One half of the yoke that pans a robot's camera head and holds its tilt axis. Datum: pan axis at deck level, y rearward, z up, mm; this half lies towards −x.

- Pan servo, upside down: case 12 wide, y −6 to 17. Its lugs, 32.4 long overall and 2.5 thick, rest at z 17.5; 1.7 × 6 tapping screws enter from above at (0, −8.5) and (0, 19.5).
- A fixed cup below ends at z 8.
- Tilt axis: level, at y 23, z 48. The servo's arm horn, 1.8 thick, lies against this half at x −17, pointing forward and 40° down. It has 1.7 × 6 tapping screws 8 and 13 from the axis, and a central screw driven from outside.
- The other half meets it at x +3, with 2.2 mm tapping screws along x at y −8.75 and 19.75, z 11.5.
- Each servo stalls at 0.17 N·m.
- 1,000 a year.

Seat, arm and screw bosses at these heights suit a moulding, in ABS with the mould opening along x. The neck has 2 mm walls close beside the servo, then flares at 45° to a 2.5 mm arm outside the tilting head. Its foot rises with the draft from z 8.7 outside to 8.9 at the joint, at least 0.7 mm above the cup.

Left solid, the neck's ends would be about 5 mm thick in front of the servo and 8 mm behind it. Beside 2 mm walls they would sink, and might hold voids where the lug screws bite. So the rear end steps in to about y 22.5 below z 16, and each end has a pocket from outside, 5 mm deep, that leaves walls of 1.4 to 1.8 mm. The same step is asked of the other half's designer, so that the two meet flush. That still leaves a block, about 5 × 6 mm, round each lug screw. So the lug holes are moulded too, by pins on a slide that draws upward; the plastic round them is then at most 2.6 mm thick.

Both lug screws lie on x = 0. With the joint at x = +3, both holes lie in this half, so the servo can be screwed down before the yoke is closed. These holes run across the mould's opening, hence the slide. They stop 4.2 mm deep, short of the joining screws that cross below.

The horn's screws have 4.2 mm left beyond the horn, more than the arm's thickness. Two bosses on the outside, 2 mm high, make it 4.5 mm. A 5.5 mm hole on the tilt axis lets the driver reach the central screw.

The part in CadQuery (millimetres):

```python
"""Right yoke. It carries the pan servo and the tilt horn, and takes the screws that join the halves."""

from math import cos, radians, sin, tan
import cadquery as cq

LOOSE = 0.5
MICRO_L = 23
MICRO_W = 12
LUG_SPAN, LUG_PITCH, LUG_T, LUG_DOWN = 32.4, 28, 2.5, 4
MICRO_MID = MICRO_W / 2 - MICRO_L / 2
LUG_HOLES = [MICRO_MID + side * LUG_PITCH / 2 for side in (1, -1)]
MICRO_HORN_FACE = 9
TILT_HORN_HOLES = [(8, 0), (13, 0)]
TILT_Y = 23
TILT_Z = 48
DRAFT = 1
SLIGHT_DRAFT = 0.6
WALL = 2
SEAT_PLAY = 0.25
PILOT_17 = 1.3
PILOT_22 = 1.7
SCREW_BOSS_D = 4.4
HORN_SEAT = 4.5
BASE_BORE = 5.5
PAN_CASE_Z = HORN_SEAT + MICRO_HORN_FACE
YOKE_IN, YOKE_T, YOKE_FRONT, YOKE_BACK, YOKE_FOOT, YOKE_FLOOR, YOKE_SHOULDER = 17, 2.5, -15, 25.5, 8.5, 16, 30
YOKE_EYE_R = 6.5
YOKE_RING_D = 10
YOKE_RING_H = 1.5
TILT_HORN_DOWN = 40
YOKE_EYE_FRONT, YOKE_EYE_BACK, YOKE_EYE_CORNER_R, YOKE_CHIN, BOSS_DRAFT = 3, 7, 5.5, 15.7, 5
NECK_END, YOKE_SEAM_X, YOKE_SCREW_Z, HORN_POST_H, LUG_PILOT_L = 5.5, 3, 11.5, 2, 4.2
POCKET, POCKET_Z, POCKET_DEEP = (2, 5.4), 13, 5  # in the neck's ends; width and height at its floor
BULKHEAD_Y, BULKHEAD_TOP, TROUGH_RISE = 22.3, 28, 2
NECK_OUT = MICRO_W / 2 + SEAT_PLAY + WALL
YOKE_SCREWS = [(-MICRO_MID + side * (MICRO_L + NECK_END) / 2, YOKE_SCREW_Z) for side in (1, -1)]


def drafted(wire, length, draft):
    """A prism along x from a wire; it narrows with the draft and keeps its corners sharp."""
    end = wire.offset2D(-abs(length) * tan(radians(draft)), "intersection")[0]
    return cq.Workplane(obj=cq.Solid.makeLoft([wire, end.translate(cq.Vector(length, 0, 0))], True))


def cored_hole(d, depth, place, direction):
    """A moulded hole from a place along a direction: it narrows with the draft to d at its far end."""
    return cq.Workplane(obj=cq.Solid.makeCone(
        d / 2 + depth * tan(radians(SLIGHT_DRAFT)), d / 2, depth, cq.Vector(*place), cq.Vector(*direction)))


YOKE_OUT = YOKE_IN + YOKE_T
YOKE_SKIN = [(NECK_OUT, 0), (NECK_OUT, YOKE_FLOOR), (YOKE_OUT, YOKE_FLOOR + YOKE_OUT - NECK_OUT), (YOKE_OUT, TILT_Z + 2 * YOKE_EYE_R)]
LUG_SEAT = PAN_CASE_Z + LUG_DOWN
PAN_LUG_SCREWS = [(0, -x, LUG_SEAT) for x in LUG_HOLES]
TILT_HORN_SCREWS = [(TILT_Y - r * cos(radians(TILT_HORN_DOWN)), TILT_Z - r * sin(radians(TILT_HORN_DOWN))) for r, _ in TILT_HORN_HOLES]


def yoke_half(seam):
    """A half of the yoke on +x, without its screw holes; a shelf at each end of the pan servo and a bulkhead behind it reach in to the seam."""
    neck_in = NECK_OUT - WALL
    front, back = -MICRO_W / 2 - SEAT_PLAY, MICRO_L - MICRO_W / 2 + SEAT_PLAY
    knee = YOKE_FLOOR + TROUGH_RISE

    eye = [(TILT_Y + YOKE_EYE_BACK, TILT_Z + YOKE_EYE_R), (TILT_Y - YOKE_EYE_FRONT, TILT_Z + YOKE_EYE_R)]
    side = (
        cq.Workplane("YZ", origin=(YOKE_OUT, 0, 0))
        .polyline([(front - NECK_END, YOKE_FOOT), (back + NECK_END, YOKE_FOOT), (back + NECK_END, YOKE_CHIN), (YOKE_BACK, YOKE_CHIN), (YOKE_BACK, YOKE_SHOULDER), *eye,
                   (YOKE_FRONT, YOKE_SHOULDER), (YOKE_FRONT, YOKE_CHIN), (front - NECK_END, YOKE_CHIN)])
        .close()
        .val()
    )
    side = side.fillet2D(YOKE_EYE_CORNER_R, [v for v in side.Vertices() if v.Z > TILT_Z])
    skin = (
        cq.Workplane("XZ")
        .polyline([*YOKE_SKIN, (seam, YOKE_SKIN[-1][1]), (seam, 0)])
        .close()
        .extrude(2 * TILT_Z, both=True)
    )
    half = drafted(side, seam - YOKE_OUT, DRAFT).intersect(skin)

    # the room inside, less the shelves and the bulkhead
    elbow = (YOKE_IN, knee + YOKE_IN - neck_in)
    room = (
        cq.Workplane("XZ")
        .polyline([(seam, 0), (neck_in, 0), (neck_in, knee), elbow, (YOKE_IN, 2 * TILT_Z), (seam, 2 * TILT_Z)])
        .close()
        .extrude(2 * TILT_Z, both=True)
        .edges(cq.selectors.NearestToPointSelector((elbow[0], 0, elbow[1])))
        .fillet(WALL)
    )
    fore, aft = front - SEAT_PLAY / 2, back + SEAT_PLAY / 2
    for points in (
        [(YOKE_FRONT, 0), (fore, 0), (fore, LUG_SEAT), (YOKE_FRONT, LUG_SEAT)],
        [(aft, 0), (YOKE_BACK, 0), (YOKE_BACK, BULKHEAD_TOP), (BULKHEAD_Y, BULKHEAD_TOP), (BULKHEAD_Y, LUG_SEAT), (aft, LUG_SEAT)],
    ):
        shelf = cq.Workplane("YZ", origin=(seam, 0, 0)).polyline(points).close().val()
        room = room.cut(drafted(shelf, YOKE_OUT - seam, -SLIGHT_DRAFT))
    half = half.cut(room)

    # the lugs' seats are flat
    half = half.cut(
        cq.Workplane("XY", origin=(0, -MICRO_MID, LUG_SEAT))
        .box(2 * neck_in, LUG_SPAN + LOOSE, LUG_T, centered=(True, True, False))
    )
    ring = (
        cq.Workplane("YZ", origin=(YOKE_OUT, TILT_Y, TILT_Z))
        .circle(YOKE_RING_D / 2)
        .extrude(YOKE_RING_H, taper=BOSS_DRAFT)
    )
    return half.union(ring)


yoke = yoke_half(-YOKE_SEAM_X)
for y, z in TILT_HORN_SCREWS:
    yoke = yoke.union(
        cq.Workplane("YZ", origin=(YOKE_OUT, y, z))
        .circle(SCREW_BOSS_D / 2)
        .extrude(HORN_POST_H, taper=BOSS_DRAFT)
    )
for y, _ in YOKE_SCREWS:  # pockets from outside, against sink marks
    floor = cq.Workplane("YZ", origin=(NECK_OUT - POCKET_DEEP, y, POCKET_Z)).rect(*POCKET).val()
    yoke = yoke.cut(drafted(floor, 2 * POCKET_DEEP, -DRAFT))
yoke = yoke.cut(cq.Workplane("YZ", origin=(0, TILT_Y, TILT_Z)).circle(BASE_BORE / 2).extrude(2 * YOKE_OUT))
yoke = yoke.cut(cq.Workplane("YZ").pushPoints(TILT_HORN_SCREWS).circle(PILOT_17 / 2).extrude(2 * YOKE_OUT))
for y, z in YOKE_SCREWS:
    yoke = yoke.cut(cored_hole(PILOT_22, NECK_OUT + YOKE_SEAM_X, (-YOKE_SEAM_X, y, z), (1, 0, 0)))
for place in PAN_LUG_SCREWS:  # moulded by pins on a slide that draws upward
    yoke = yoke.cut(cored_hole(PILOT_17, LUG_PILOT_L, place, (0, 0, -1)))

result = yoke.mirror("YZ")
```
